This is the base of a 57 kg indoor robot; everything bolts to it. Positions are in mm from its centre, x left, y rearward.

- Casters, M12 stems: (±78,-141), (±92,146). At a sill each gives 90 N up and 76 N level, 67 below the plate and 24 behind its stem.
- Posts above, M6: (±150,±95), (±106,±170).
- Two suspension brackets below, M6 at (±20,±29), each located by 5 mm pins at (±20,±17), 6 proud. Toe within 0.1 degree.
- Spring seats, M5: (115,40), (-115,-40), 300 N up. Stops, M6: (124,-40), (104,-40) and their opposites through the centre.
- Wheels of 140, between x = 142 and 199, rise until their axles are 10 below the plate.
- Battery tray, M5: (±68,±95); straps, M5: (±11,±139.4); wheel covers, M3: (±170,±80).
- Outer covers, M4 on radius 200: 15, 42, 55 and 62 degrees either side of front and rear; inside radius 212.
- Electrics, M4: (±44,-170), (-118,80), (-118,136), (122,102), (±34,197), (83,75.5), (-8,84.5). Cable grommet, 22: (112,80).
- 300 a year.

The plate has to hold many positions in one plane and set the wheels' toe. Laser-cut S235 gives the outline and holes in one operation; drilling and tapping follow.

It is 8 mm thick. That gives the M6 threads 1.3 diameters and takes the pins' 6 mm. Strength is no issue: a caster's 76 N × 67 mm + 90 N × 24 mm = 7.3 N m on a 60 mm wide strip makes about 11 MPa.

For the toe, each bracket has one round hole of 5.02 mm and one slot 5.04 wide and 7 long, along the line of the two pins. Their distance may then stray, and the play of 0.03 mm over 34 mm is 0.05 degree. A laser can't hold that, so these four are milled in one set-up, with a 0.4 mm lead-in below.

The disc has a radius of 210, which leaves 2 mm to the covers. Each wheel well is open to the rim, starts at x = 135 and is 144 long, as the raised wheel needs about 139.

CAD program (FreeCAD, mm):

```python
"""Floor plate."""

import math
import FreeCAD as App
import Part
from FreeCAD import Vector

FLOOR_T = 8  # the floor plate
SEAM_ANGLE = 55
SEAM_ANGLES = (SEAM_ANGLE, 180 - SEAM_ANGLE, 180 + SEAM_ANGLE, -SEAM_ANGLE)
LUG_R = 200
END_LUGS, SIDE_LUGS = (-42, -15, 15, 42), (-28, 28)
CASTER_AT = ((78, -141), (92, 146))  # the rear pair stands either side of the battery's way out
BLOCK_SCREW = (34, 197)
PIVOT_X = 20
ARM_X = 115
ARM_REACH = ARM_X - PIVOT_X
LEDGE_X = 40
CLEVIS_SCREW_X = 29
DOWEL, DOWEL_X, DOWEL_PLAY = (5, 12), 17, 0.02  # ISO 2338: two set each wheel's toe, one in a hole of the floor plate and one in a slot
DOWEL_SLOT = (7, DOWEL[0] + 2 * DOWEL_PLAY)  # along the line of the two, so that their distance may stray
LEAD_IN = 0.4
SPRING_AT = (LEDGE_X, -ARM_REACH)
BUFFER_AT = (-LEDGE_X, -104)
DROOP_AT = (-LEDGE_X, -84)
FLOOR_R, WHEEL_WELL = 210, (135, 72)
ARCH_SCREW = (170, 80)
POST_AT = ((150, 95), (106, 170))
MOTOR_HOLE, MOTOR_HOLE_AT = 22, (112, 80)
MOTOR_LANES = (-4.5, 4.5)
CABLE_HOLDER_X = (83, -8)
BATTERY = (158, 240, 78)
PAD_GAP = 4.4
TRAY_SCREW = (68, 95)
STRAP_SCREW = (15, 11)
STRAP_Y = BATTERY[1] / 2 + PAD_GAP
FUSE_BOX, FUSE_BOX_AT = (76, 38, 34), (0, -170)
RELAY_EAR = 20
DRIVE_RELAY_AT = (122, 122)
CHARGE_DIODE, CHARGE_DIODE_AT = (44, 26, 18), (-118, 108, 90)
EAR = 6
CLEAR = {3: 3.4, 4: 4.5, 5: 5.5, 6: 6.6, 12: 13}  # ISO 273 clearance holes


def sin(angle):
    return math.sin(math.radians(angle))


def cos(angle):
    return math.cos(math.radians(angle))


def polar(radius, angle):
    return radius * sin(angle), -radius * cos(angle)


def four(x, y, centre=(0, 0)):
    return [(centre[0] + a * x, centre[1] + b * y) for b in (-1, 1) for a in (1, -1)]


def both(points):
    return [(side * x, y) for x, y in points for side in (1, -1)]


def on_arms(x, y):
    """Where a point of the arm lies in the robot's plan: left, right."""
    return [(side * (PIVOT_X - y), side * x) for side in (1, -1)]


CASTERS = both(CASTER_AT)
POSTS = [p for at in POST_AT for p in four(*at)]
SHELL_LUGS = [turn + a for turn, lugs in ((0, END_LUGS), (180, END_LUGS), (90, SIDE_LUGS), (-90, SIDE_LUGS)) for a in lugs]
CLEVIS_SCREWS, DOWELS = [on_arms(x, 0) + on_arms(-x, 0) for x in (CLEVIS_SCREW_X, DOWEL_X)]
DOWEL_HOLES, DOWEL_SLOTS = DOWELS[:2], DOWELS[2:]
SPRINGS, DROOPS, BUFFERS = [on_arms(*at) for at in (SPRING_AT, DROOP_AT, BUFFER_AT)]
CABLE_HOLDERS = [(x, MOTOR_HOLE_AT[1] + lane) for x, lane in zip(CABLE_HOLDER_X, MOTOR_LANES)]
TRAY_SCREWS, STRAP_SCREWS, ARCH_SCREWS = four(*TRAY_SCREW), four(STRAP_SCREW[1], STRAP_Y + STRAP_SCREW[0]), four(*ARCH_SCREW)


def ears(size, at):
    """Where the two screws of a case stand; at is x, y and, if given, a turn."""
    x, y, turn = (*at, 0)[:3]
    return [(x + side * (size[0] / 2 + EAR) * cos(turn), y + side * (size[0] / 2 + EAR) * sin(turn)) for side in (1, -1)]


def relay_ear(at):
    """A relay's one screw lies toward the axle."""
    return at[0], at[1] - math.copysign(RELAY_EAR, at[1])


FLOOR_UNIT_SCREWS = ears(FUSE_BOX, FUSE_BOX_AT) + ears(CHARGE_DIODE, CHARGE_DIODE_AT) + [relay_ear(DRIVE_RELAY_AT)]
FLOOR_HOLES = {"clear": {12: CASTERS, 6: POSTS + CLEVIS_SCREWS, 5: SPRINGS + TRAY_SCREWS, 4: [polar(LUG_R, a) for a in SHELL_LUGS + list(SEAM_ANGLES)]},
               "tapped": {6: BUFFERS + DROOPS, 5: STRAP_SCREWS, 4: FLOOR_UNIT_SCREWS + both([BLOCK_SCREW]) + CABLE_HOLDERS, 3: ARCH_SCREWS}}


def plate(outline, openings, holes, thickness):
    """A chassis plate from its outline, its round openings (diameter, places) and its table of screw holes."""
    drills = []
    for d, places in openings + [(d if kind == "tapped" else CLEAR[d], places) for kind, sizes in holes.items()
                                 for d, places in sizes.items()]:
        drills += [Part.makeCylinder(d / 2, thickness, Vector(x, y, 0)) for x, y in places]
    return outline.cut(drills)


def dowel_slot(at):
    x, y = at
    r = DOWEL_SLOT[1] / 2
    s = DOWEL_SLOT[0] / 2 - r
    a, b = Vector(x + r, y - s, 0), Vector(x + r, y + s, 0)
    c, d = Vector(x - r, y + s, 0), Vector(x - r, y - s, 0)
    wire = Part.Wire([Part.LineSegment(a, b).toShape(),
                      Part.Arc(b, Vector(x, y + s + r, 0), c).toShape(),
                      Part.LineSegment(c, d).toShape(),
                      Part.Arc(d, Vector(x, y - s - r, 0), a).toShape()])
    return Part.Face(wire).extrude(Vector(0, 0, FLOOR_T))


milled = True

outline = Part.makeCylinder(FLOOR_R, FLOOR_T)
for x, y in both([(WHEEL_WELL[0] + 50, 0)]):
    well = Part.makeBox(100, 2 * WHEEL_WELL[1], FLOOR_T, Vector(x - 50, y - WHEEL_WELL[1], 0))
    well = well.makeFillet(6, [e for e in well.Edges if e.BoundBox.ZLength > FLOOR_T / 2])
    outline = outline.cut(well)

floor = plate(outline, [(MOTOR_HOLE, [MOTOR_HOLE_AT])], FLOOR_HOLES, FLOOR_T)
if milled:
    floor = floor.cut([dowel_slot(at) for at in DOWEL_SLOTS]
                      + [Part.makeCylinder((DOWEL[0] + DOWEL_PLAY) / 2, FLOOR_T, Vector(x, y, 0)) for x, y in DOWEL_HOLES])
    # the lower rims of the dowels' holes and slots
    rims = [e for e in floor.Edges if e.BoundBox.ZMax < 0.01
            and any((e.CenterOfMass - Vector(x, y, 0)).Length < DOWEL_SLOT[0] / 2 for x, y in DOWELS)]
    floor = floor.makeChamfer(LEAD_IN, rims)

result = floor
Part.show(result)
```
